- Takes the drive from a motor's pinion to the hollow input sleeve of a robot's swing reducer.
- Datum: the sleeve's shoulder, Ø82, and its axis.
- Sleeve: a spigot Ø55.96 stands 6 mm above the shoulder; six M5 threads in the shoulder on a Ø70 circle.
- Pinion: 28 straight teeth, module 1.25, 20°, axis 75 mm away. Its teeth reach from 2.5 mm below the shoulder to 16 mm above it, and are thinned by 0.08 mm.
- A fixed tube, Ø45, passes through the middle.
- A ceiling lies 17 mm above the shoulder.
- Peak torque 23.5 N m, both ways; up to 1,500 rpm, in grease.
- 400 a year.

Centres of 75 mm and module 1.25 leave 2 × 75 / 1.25 − 28 = 92 teeth. They are thinned by 0.08 mm like the pinion's, so the pair can't bind.

At 23.5 N m the tooth force is 23.5 / 0.0575 = 409 N, which is light for a 14 mm face. Wear over years of reversing decides, so the gear is 16MnCr5, case-hardened. The 14 mm face lies wholly within the pinion's length and stays 3 mm under the ceiling.

The blank is a plain disc, turned, then hobbed on its bore, so teeth and bore share an axis. The bore is ground to 56 mm after hardening, with the gear held by its teeth at the pitch circle, so that the two keep one axis. It centres on the spigot. Six M5 screws clamp it, their heads sunk 5.5 mm so that nothing stands towards the ceiling.

The part in build123d (millimetres):

```python
"""Centre gear."""

import math
from typing import NamedTuple
from build123d import *

RIGHT = (1, 0, 0)
BACK = (0, 1, 0)
UP = (0, 0, 1)
CLEARANCE = {3: 3.4, 4: 4.5, 5: 5.5, 6: 6.6, 8: 9, 10: 11, 16: 18}
HEAD = {3: (5.5, 2.5), 4: (7, 3), 5: (8.5, 4), 6: (10, 5), 8: (13, 6), 10: (16, 8), 12: (18, 10), 16: (24, 14)}  # ISO 4762: head, key
LEAD_IN = 0.5
SEAL_SLOPE = math.tan(math.radians(20))


def facing(origin, way):
    """The plane at origin that looks along way."""
    way = Vector(way).normalized()
    across = Vector(BACK if abs(way.X) > 0.3 and abs(way.Y) < 1e-6 else RIGHT)
    return Plane(origin, x_dir=across - way * across.dot(way), z_dir=way)


def spot(plane, x=0, y=0, z=0):
    return plane.from_local_coords((x, y, z))


def polar(radius, degrees):
    return radius * math.cos(math.radians(degrees)), radius * math.sin(math.radians(degrees))


def circle_of(plane, z, pcd, count, start=0):
    return [spot(plane, *polar(pcd / 2, start + 360 * k / count), z) for k in range(count)]


def spun(points):
    """The solid of an (r, z) profile about z."""
    return Solid.revolve(Face(Wire.make_polygon([(r, 0, z) for r, z in points])), 360, Axis.Z)


class Holes(NamedTuple):
    """Holes that open along way at spots. pitch: tapped; reamed: H7; head: (diameter, height) of a counterbore or spot face above each spot."""
    spots: list
    way: tuple
    d: float
    depth: float
    pitch: float = 0
    reamed: bool = False
    head: tuple = ()

    @property
    def drill(self):
        """Diameter and full depth of the drilled hole."""
        if self.pitch:
            return round(self.d - self.pitch + 1e-6, 1), self.depth + 3 * self.pitch
        return (round(self.d) - 0.25, self.depth + 0.6) if self.reamed else (self.d, self.depth)

    def solids(self):
        (d, deep), r = self.drill, self.d / 2
        profile = [(0, self.head[1]), (self.head[0] / 2, self.head[1]), (self.head[0] / 2, 0)] if self.head else [(0, 0)]
        profile += [(r, 0), (r, -self.depth)] + [(d / 2, -self.depth), (d / 2, -deep)] * (d < self.d) + [(0, -deep - 0.3 * d * (d <= 25))]
        hole = spun(profile)
        return [hole.moved(facing(at, self.way).location) for at in self.spots]


def passing(spots, way, m, depth, sunk=0):
    """Clearance holes for screws of size m, their heads sunk by so much."""
    return Holes(spots, tuple(way), CLEARANCE[m], depth, head=(math.ceil(HEAD[m][0] + 0.5), sunk) if sunk else ())


def machine(features):
    """Cuts each named feature out of the part that is being built."""
    for feature in features.values():
        add(feature.solids(), mode=Mode.SUBTRACT)


class Turned(NamedTuple):
    """A piece of revolution. From z = start, outside and inside run in steps of (diameter, z at which it ends); outer corners are chamfered by ease. blend: the radius under the first shoulder.

    leads: the corners that have a seal's cone, each (diameter, z, length).
    """
    start: float
    outside: tuple
    inside: tuple = ()
    ease: float = LEAD_IN
    blend: float = 0
    leads: tuple = ()

    @property
    def end(self):
        return self.outside[-1][1]

    def profile(self):
        def side(steps):
            return [p for (d, z1), z0 in zip(steps, [self.start, *(z for _, z in steps)]) for p in ((d / 2, z0), (d / 2, z1))]

        sharp, out = side(self.outside) + side(self.inside or ((0, self.end),))[::-1], []
        for a, b, c in zip([sharp[-1], *sharp], sharp, [*sharp[1:], sharp[0]]):
            u, v = Vector(b) - Vector(a), Vector(c) - Vector(b)
            by = min(self.ease, u.length / 3, v.length / 3)
            lead = next((length for d, z, length in self.leads if b == (d / 2, z)), 0)
            if b[0] and by and u.cross(v).Z > 0:
                out += [tuple(Vector(b) + edge.normalized() * (lead * (SEAL_SLOPE if edge.X else 1) or by))[:2] for edge in (-u, v)]
            else:
                out.append(b)
        return out


def turned(shape, features=None):
    with BuildPart() as piece:
        with BuildSketch(Plane.XZ):
            Polygon(*shape.profile(), align=None)
            if shape.blend:
                fillet(vertices().sort_by_distance((shape.outside[0][0] / 2, shape.outside[0][1], 0))[0], shape.blend)
        revolve(axis=Axis.Z)
        machine(features or {})
    return piece.part


XY = Plane.XY
SLEEVE_BOLTS = (70, 6, 5)  # centre gear on the swing reducer's input sleeve: circle, count, size
MODULE = 1.25
CENTRE_TEETH = 92
BACKLASH = 0.08


def involute_gear(teeth, z):
    """The outline of a spur gear at height z, with a tooth on +x."""
    pitch = MODULE * teeth / 2
    base, root, tip = pitch * math.cos(math.radians(20)), pitch - 1.25 * MODULE, pitch + MODULE

    def flank(r, k, side):
        roll = [math.tan(a) - a for a in (math.radians(20), math.acos(min(base / r, 1)))]
        half = (math.pi * MODULE / 2 - BACKLASH) / (2 * pitch) + roll[0] - roll[1]
        return (*polar(r, 360 * k / teeth + side * math.degrees(half)), z)

    edges = []
    for k in range(teeth):
        up, down = ([flank(r, k, side) for r in (root, pitch, tip)] for side in (-1, 1))
        edges += [Edge.make_three_point_arc(*up), Edge.make_line(up[-1], down[-1]), Edge.make_three_point_arc(*down[::-1]), Edge.make_line(down[0], flank(root, k + 1, -1))]
    return Face(Wire(edges))


CENTRE_GEAR = Turned(0, ((MODULE * (CENTRE_TEETH + 2), 14),), ((56, 14),), 0.4)
CENTRE_GEAR_CUTS = {"sleeve screws": passing(circle_of(XY, 8.5, *SLEEVE_BOLTS[:2]), UP, SLEEVE_BOLTS[2], 8.5, 5.5)}
blank = CENTRE_GEAR
teeth = CENTRE_TEETH
z0 = 0
features = CENTRE_GEAR_CUTS

with BuildPart() as gear:
    add(turned(blank, features))
    with BuildSketch(XY.offset(z0)):
        Circle(MODULE * (teeth + 6) / 2)
        add(involute_gear(teeth, 0), mode=Mode.SUBTRACT)
    extrude(amount=blank.end - z0, mode=Mode.SUBTRACT)

result = gear.part
```
